- Two of these hang a contact plate under the lifting carriage of a sputtering table; 40 a year.
- Datum: the table's stem axis. The posts stand at x −70, y ±50.
- Above: the carriage's flat underside; the carriage is 24 thick with 6.6 holes. Below, 126 lower: at the front post an insulating plate 10 thick, at the rear one the metal boss of an RF tuner. Both have 6.6 holes.
- In between, the posts pass through 24 mm holes in a fixed yoke, and travel 50 up and down in them. The carriage has up to 0.3 of play.
- Beside the posts, 16 to 30 under the carriage, a gear wheel 148 across its teeth turns about the datum. It rises and falls with the carriage.
- They carry about 1.5 kg together, without hoses.
- The rear post is also the tuner's earth: an estimated 23 A at 13.56 MHz must pass from boss to carriage.
- Room air.

The weight is trifling, so the current chooses the material. At 13.56 MHz it runs in a skin about 27 µm deep, and what counts is the surface. On a 20 mm aluminium post the resistance is 4e-8 × 0.126 / (0.063 × 27e-6) = 3 mΩ, and 23 A lose 1.6 W in it. Magnetic steel would have a far thinner skin and run hotter.

The metal stays bare, since an anodised end face would insulate the tuner from the carriage.

With 20 across, the post clears the yoke's holes by 2 all round, well over the carriage's play. It clears the gear wheel by 2 as well: √(70² + 50²) − 10 − 74 = 2.0, of which the screws' 6.6 holes can take 0.3. So a thicker post would need more than wider holes in the yoke. Its length of 126 is the distance from carriage to plate, and the turned ends stand square.

Each end has an M6 thread 23 deep. The upper screw is 45 long and needs 21 of it; the lower ones need about 11. Both ends are alike, so the post can't be fitted upside down.

CAD program (build123d, mm):

```python
"""Contact post."""

import functools
from build123d import *

CARRIAGE_TOP = 850
CARRIAGE_T = 24
CONTACT_TOP = 700
CONTACT_POST_D = 20
ALU = "aluminium"
AL6061 = "aluminium 6061-T6"
ADD, CUT = Mode.ADD, Mode.SUBTRACT
CENTRE = [(0, 0)]


def level(axis, at):
    """The sketch plane square to an axis: (y, z), (x, z) or (x, y) lie in it."""
    return {"x": Plane.YZ.offset(at), "y": Plane.XZ.offset(-at), "z": Plane.XY.offset(at)}[axis]


def push(sketch, start, end, axis="z", mode=ADD, place=None):
    """Extrudes a sketch along an axis from start to end; place turns and shifts the feature."""
    place = place or Location()
    way = Vector(*(float(axis == a) for a in "xyz"))
    extrude(place * level(axis, start).location * sketch, amount=end - start, dir=(place * Pos(way)).position - place.position, mode=mode)


def rod(d, start, end, at=CENTRE, axis="z", mode=ADD, place=None, bore=0):
    with BuildSketch() as sketch:
        with Locations(*at):
            Circle(d / 2)
            if bore:
                Circle(bore / 2, mode=CUT)
    push(sketch.sketch, start, end, axis, mode, place)


def drill(d, start, end, at=CENTRE, axis="z", place=None):
    rod(d, start, end, at, axis, CUT, place)


PIECES = {}


def listed(name, entry):
    def enter(make):
        make = functools.cache(make)
        make.piece, PIECES[name] = name, entry
        return make
    return enter


def made(name, material, finish, **more):
    return listed(name, {"folder": name.lower().replace(" ", "_"), "material": material, "finish": finish, **more})


CARRIAGE_LOW = CARRIAGE_TOP - CARRIAGE_T


@made("Contact post", AL6061, ALU)
def make_contact_post():
    """The rear one earths the table's tuner to the carriage. Drawn about the post's own axis; z = 0 is its lower end."""
    length = CARRIAGE_LOW - CONTACT_TOP
    with BuildPart() as p:
        rod(CONTACT_POST_D, 0, length)
        drill(6, 0, 23)
        drill(6, length - 23, length)
    return p.part


result = make_contact_post()
```
